- Drives both rear wheels of a toy car from one gear.
- Datum: the middle of the axle; positions are along it, in mm.
- The gear has a hexagon bore, 3.1 across flats, from 16.6 to 22.6 on the right.
- A plastic bush at each side, also with a 3.1 hexagon bore, lies between 28.4 and 40.3. It turns in the body's wall, whose outer face is at 32.4.
- The plastic wheel hubs grip from 43.5 to 51 in a hexagon bore of 2.91. They are pushed on from the ends and must not work loose.
- Each wheel's middle is at 50.
- Loads: 134 N mm of torque, reversed sharply, and a 33 N knock at one wheel's middle.
- Dry use, but damp storage.
- Quantity: 200,000 a year.

Every neighbour has a hexagon bore, so drawn hexagon bar, 3 mm across flats, keys them all without any milling. It is sawn to 102 mm, which fills both hubs to the end of their bores.

The knock governs. From the wheel's middle to the body's wall is 50 - 32.4 = 17.6 mm, so the bar bends under 33 x 17.6 = 581 N mm. With 2.81 mm³ across the corners that is 207 MPa, well within drawn C45. Torque adds only about 26 MPa.

The hubs are 0.09 mm tight on the flats. Two grooves near each end, 1 mm wide and 2.6 in diameter, let the plastic creep in and lock the hub lengthwise. They lie inside the hub, outboard of the highest bending moment. A 0.5 mm chamfer starts the bar in the tight bore. Both ends are alike, so it fits either way round. Nickel plating keeps off rust.

CAD program (CadQuery, mm):

```python
"""Rear axle."""

from math import cos, pi
import cadquery as cq

HALF_TRACK = 50
HUB_BORE_END = 1
SHAFT_END = HALF_TRACK + HUB_BORE_END
AXLE_AF = 3
AXLE_GROOVES, AXLE_GROOVE_D, AXLE_GROOVE_W, AXLE_CHAMFER = (2, 4.5), 2.6, 1, 0.5  # from each end; the hub's bore sets into them

r = AXLE_AF / 2 / cos(pi / 6) + 0.1
cuts = (
    cq.Workplane("XZ")
    .polyline([
        (r - AXLE_CHAMFER - 0.1, SHAFT_END),
        (r, SHAFT_END - AXLE_CHAMFER - 0.1),
        (r, SHAFT_END),
    ])
    .close()
    .pushPoints([(AXLE_GROOVE_D / 2, SHAFT_END - back) for back in AXLE_GROOVES])
    .rect(1, AXLE_GROOVE_W, centered=False)
    .revolve(360, (0, 0, 0), (0, 1, 0))
)

axle = (
    cq.Workplane("XY")
    .polygon(6, AXLE_AF / cos(pi / 6))
    .extrude(SHAFT_END)
    .cut(cuts)
    .mirror("XY", union=True)
)

result = axle
```
